When stowed, this arm fills the mouth of a recess under a toilet's seat; drawn out, it turns the compost drum. Take the rod's axis as datum, and the front face of the rod's bearing, on which the stowed arm stops. The rod is 12.7 mm across, with a 4 mm cross pin 17 mm in front of that face. A folding grip pivots on another 4 mm pin 162 mm to the left and 57.5 mm in front; its tongue is 9 mm thick, and folded it lies to the left of its pivot. In use it points straight forward, and the hand pulls about 58 mm in front of the pivot. The recess is about 32 mm high and 26 mm deep behind its front, which the arm should continue. That front has a 53 mm wide flat, centred 126 mm to the left of the rod and 68 mm in front of the bearing's face, and curves back on both sides of it at 170 mm radius. A hard pull on the grip is 150 N. Both pins are upright and 24 mm long, and must stay put without clips. 3,000 are wanted yearly.

The pull bends the arm with 150 × 0.162 = 24 N m at the rod, and the pins must grip in it, so I mould it in glass-filled nylon (PA6-GF30).

It is 188 mm long, 27 mm high and 22 mm thick, curved like the recess's front. The back is cored into cells, which leaves a 3 mm skin with thin ribs across. As a channel of that size it sees about 15 MPa in bending at the hub end, before the twist that the grip's offset adds.

The hand pulls about 40 mm in front of the channel's shear centre, so that twist is 150 × 0.04 = 6 N m. The channel is open at the back, and its 65 mm of 3 mm wall sees 3 × 6000 / (65 × 3²) = 31 MPa in shear. The nylon stands that, but with plain cells a hard pull tips the grip by well over 10°. So two ribs, 1 to 2 mm thick, cross each of the five cells between fork and hub from corner to corner, at full depth. They make the arm about ten times as stiff in twist: some 6,000 mm⁴, where the plain channel has 65 × 3³ / 3 = 585. They also draw the shear centre back into the arm, so I reckon with the whole 58 mm from pivot to hand, which gives 150 × 0.058 = 8.7 N m. With 2,000 MPa for the damp nylon's shear modulus and 150 mm between grip and hub, a hard pull then tips the grip by 8700 × 150 / (2000 × 6000) = 0.11 rad, about 6°.

A hub runs back from the arm to the bearing's face and sets the stowed position. The rod enters it from behind and doesn't show at the front.

At the other end a 9.4 mm fork takes the grip's tongue, and the arm stops 11 mm past that pivot to leave the folded grip its room. Both pin holes are drilled to 3.9 mm, so the pins hold by their press fit.

At the rod the hub and the arm's outer walls alone are not enough. With gaps between them, the pin bears at each end on 2.6 mm of the hub and 1.2 mm of the outer wall, and 24 N m presses it there with about 90 MPa. Damp PA6-GF30 breaks at some 110 MPa, so hard pulls would widen the hole and loosen the pin. So the gaps between the hub and the arm's top and bottom walls are filled round the pin, 10 mm wide. The 24 mm pin then bears on 5.5 mm at each end, on average 9.25 mm from the rod's axis, with 24000 / (2 × 4 × 5.5 × 9.25) = 59 MPa, a little over half of what breaks the nylon.

CAD program (CadQuery, mm):

```python
"""Crank arm, stowed, in the toilet's coordinates: the rod's axis runs along Y at
x = SHAFT_X, z = SHAFT_Z, its bearing's front face is at y = HUB_Y, and the front looks to -Y.
"""

import math
import cadquery as cq


def tan(a):
    return math.tan(math.radians(a))


DECK_Z = 710
PEDESTAL_FOOT, PEDESTAL_TOP = (54, 155, 23, 616), (12, 178, 25, DECK_Z)  # half flat, radius, front, height
TIGHT = 0.1  # a steel pin pressed into plastic
DRUM_Z = 437
MODULE = 4
PINION_TEETH = 17
GEAR_TEETH = 119
CENTRES = MODULE * (PINION_TEETH + GEAR_TEETH) / 2
SHAFT_X = 126
SHAFT_Z = DRUM_Z + math.sqrt(CENTRES ** 2 - SHAFT_X ** 2)
ROD_D = 12.7
PIN_D = 4
ARM_PIN_Y = 75
HUB_Y = 92
ARM_H, ARM_T, ARM_X, ARM_WALL = 27, 22, (-47, 141), 3
GRIP_X = -36
GRIP_Y = 34.5
TONGUE_T = 9
TONGUE_R = 8

ARM_PINS = [(SHAFT_X, ARM_PIN_Y), (GRIP_X, GRIP_Y)]


def boss(y, d, height, way):
    """A round boss with draft on the shaft's axis, standing on its seat at y."""
    return cq.Workplane(obj=cq.Solid.makeCone(
        d / 2, d / 2 - height * tan(0.6), height, cq.Vector(SHAFT_X, y, SHAFT_Z), cq.Vector(0, way, 0)
    ))


def block(x, z, y, depth):
    """A block over the spans x and z, which narrows with draft from y on."""
    plane = cq.Plane(origin=(sum(x) / 2, y, sum(z) / 2), xDir=(1, 0, 0), normal=(0, depth, 0))
    return cq.Workplane(plane).rect(x[1] - x[0], z[1] - z[0]).extrude(abs(depth), taper=0.55)


def crossed_ribs(x, z):
    """Two ribs from corner to corner of a cell, 2 mm thick at the front and thinner toward the back, where the core draws out."""
    u, v = sum(x) / 2, sum(z) / 2
    reach = math.hypot(x[1] - x[0], z[1] - z[0]) / 2 + 3
    turn = math.degrees(math.atan2(z[1] - z[0], x[1] - x[0]))
    rib = block((u - reach, u + reach), (v - 1, v + 1), 20, 60)
    return rib.rotate((u, 0, v), (u, 1, v), turn).union(rib.rotate((u, 0, v), (u, 1, v), -turn))


def nose_block(z, inset, z0=600, z1=750):
    """The plan at height z of the seat's pedestal, which holds the recess, as an upright block set in by inset."""
    share = (z - PEDESTAL_FOOT[3]) / (DECK_Z - PEDESTAL_FOOT[3])
    flat, radius, front = (a + share * (b - a) for a, b in zip(PEDESTAL_FOOT[:3], PEDESTAL_TOP[:3]))
    y0, y1 = front + inset, 300
    return (
        cq.Workplane("XY", origin=(0, (y0 + y1) / 2, z0))
        .rect(2 * (flat + radius - inset), y1 - y0)
        .extrude(z1 - z0)
        .edges("|Z").edges("<Y")
        .fillet(radius - inset)
    )


drilled = True

low, high, fork = SHAFT_Z - ARM_H / 2, SHAFT_Z + ARM_H / 2, TONGUE_T / 2 + 0.2
room = nose_block(SHAFT_Z, ARM_WALL - 1)
ribs = [GRIP_X + TONGUE_R + 3 + k * 28 for k in range(6)]
cells = [((a, b - 1.2), (low + ARM_WALL, high - ARM_WALL)) for a, b in zip(ribs, ribs[1:])]  # cored
for x, gap in (((ARM_X[0] + ARM_WALL, ribs[0] - 1.2), fork + 1.5), ((ribs[-1], ARM_X[1] - ARM_WALL), 0.9)):
    cells += [(x, (low + ARM_WALL - 0.5, SHAFT_Z - gap)), (x, (SHAFT_Z + gap, high - ARM_WALL + 0.5))]

arm = (
    nose_block(SHAFT_Z, -1)
    .cut(nose_block(SHAFT_Z, ARM_T - 1))
    .intersect(block(ARM_X, (low, high), 100, -90))
)
pin_bed = block((SHAFT_X - 5.2, SHAFT_X + 5.2), (low, high), 50, 55)  # stays solid, so that the rod's pin bears on its whole length
for x, z in cells:
    core = block(x, z, 100, -90).intersect(room).cut(pin_bed)
    if z[1] - z[0] > ARM_H / 2:  # the cells between fork and hub are braced against twist
        core = core.cut(crossed_ribs(x, z))
    arm = arm.cut(core)

arm = arm.union(boss(HUB_Y - 45, ROD_D + 6, 45, 1).intersect(nose_block(SHAFT_Z, 0)))
arm = arm.cut(boss(HUB_Y, ROD_D + 0.65, 45, -1).intersect(room))
arm = arm.cut(
    block((GRIP_X - 30, GRIP_X + TONGUE_R + 0.2), (SHAFT_Z - fork, SHAFT_Z + fork), GRIP_Y - 15, 30)
)
if drilled:
    arm = arm.cut(
        cq.Workplane("XY", origin=(0, 0, SHAFT_Z))
        .pushPoints(ARM_PINS)
        .circle((PIN_D - TIGHT) / 2)
        .extrude(ARM_H, both=True)
    )

result = arm
```
